- Upper guard rail along one side of a slope mower. It shields the covers and carries the machine if it rolls onto its back.
- Datum: mid-length of the rail, heights from the ground.
- It is welded onto two upright posts of 25 mm square tube, centred 472.5 mm before and behind the datum, with their tops at height 457.
- Two 20 mm cross bars join it to its partner, 235 mm behind and 467 mm ahead of the datum.
- The electrical box beside it reaches height 490; nothing may stand above 650.
- The engine rises with the deck between the two rails. At the top its starter handle reaches height 556, 263 mm ahead of the datum.
- Load: 880 N at mid-length, half of a 180 kg machine upside down.
- Rain must not collect inside. 600 a year.

A straight rail would lie below the box on posts 457 high, and still 34 mm below the raised starter handle on the longer ones I ask for, so the rail has to rise in the middle. I roll it to one radius, 1650 mm at its centre line. On the longer posts the crown comes to 592 mm, which is 102 above the box. A single gentle radius needs no bending die and leaves no kink.

On posts with their tops at 457 the rail is too low for the engine. The crown comes only to 552. With the deck fully raised, the starter handle stands 4 mm above the crown and about 25 above the rail beside it, so a machine on its back would lie on its engine. I therefore ask the posts' designer to make them 40 mm longer, with their tops at 497, and the rail must not be welded on before that. The crown at 592 is still under 650, and the rail passes 15 mm above the handle. The rail's own shape is the same on either posts.

Square tube of 25 x 25 x 2 mm matches the posts, and its flat sides take the cross bars with plain cut ends. Taken as a beam between the posts, the rail carries 880 x 945 / 4 = 208 N m at the crown. With its rounded corners the section modulus is about 1230 mm³, so the stress is 169 MPa, within the 235 of S235.

The ends are cut square at the posts' outer faces, which leaves them open for push-in plugs.

CAD program (FreeCAD, mm):

```python
"""Rail arch. y runs forward from mid-length; z = 0 is the tube's centre at the crown, 579.5 mm above the ground on posts with their tops at 497."""

import math
import FreeCAD as App
import Part
from FreeCAD import Vector

TUBE_WALL = 2
TUBE_R = 3
RAIL = 25
RAIL_R = 1650
RAIL_Y = (-464, 506)
RAIL_MID = sum(RAIL_Y) / 2
RAIL_HALF = math.degrees(math.asin((RAIL_Y[1] - RAIL_MID) / (RAIL_R - RAIL / 2)))


def rounded_square(width, r):
    """A square face in the XZ plane, centred on the origin, with rounded corners."""
    u = width / 2
    c = u - r
    m = c + r * math.sqrt(0.5)
    edges = []
    for k in range(4):
        turn = App.Rotation(Vector(0, 1, 0), 90 * k)
        points = (Vector(-u, 0, -c), Vector(-u, 0, c), Vector(-m, 0, m), Vector(-c, 0, u))
        p0, p1, p2, p3 = [turn.multVec(p) for p in points]
        edges.append(Part.LineSegment(p0, p1).toShape())
        edges.append(Part.Arc(p1, p2, p3).toShape())
    return Part.Face(Part.Wire(edges))


def box_tube(width):
    outer = rounded_square(width, TUBE_R)
    inner = rounded_square(width - 2 * TUBE_WALL, TUBE_R - TUBE_WALL)
    return outer.cut(inner).Faces[0]


centre = Vector(0, 0, -RAIL_R)
start = box_tube(RAIL).rotated(centre, Vector(1, 0, 0), RAIL_HALF)
arch = start.revolve(centre, Vector(-1, 0, 0), 2 * RAIL_HALF)

result = arch
Part.show(result)
```
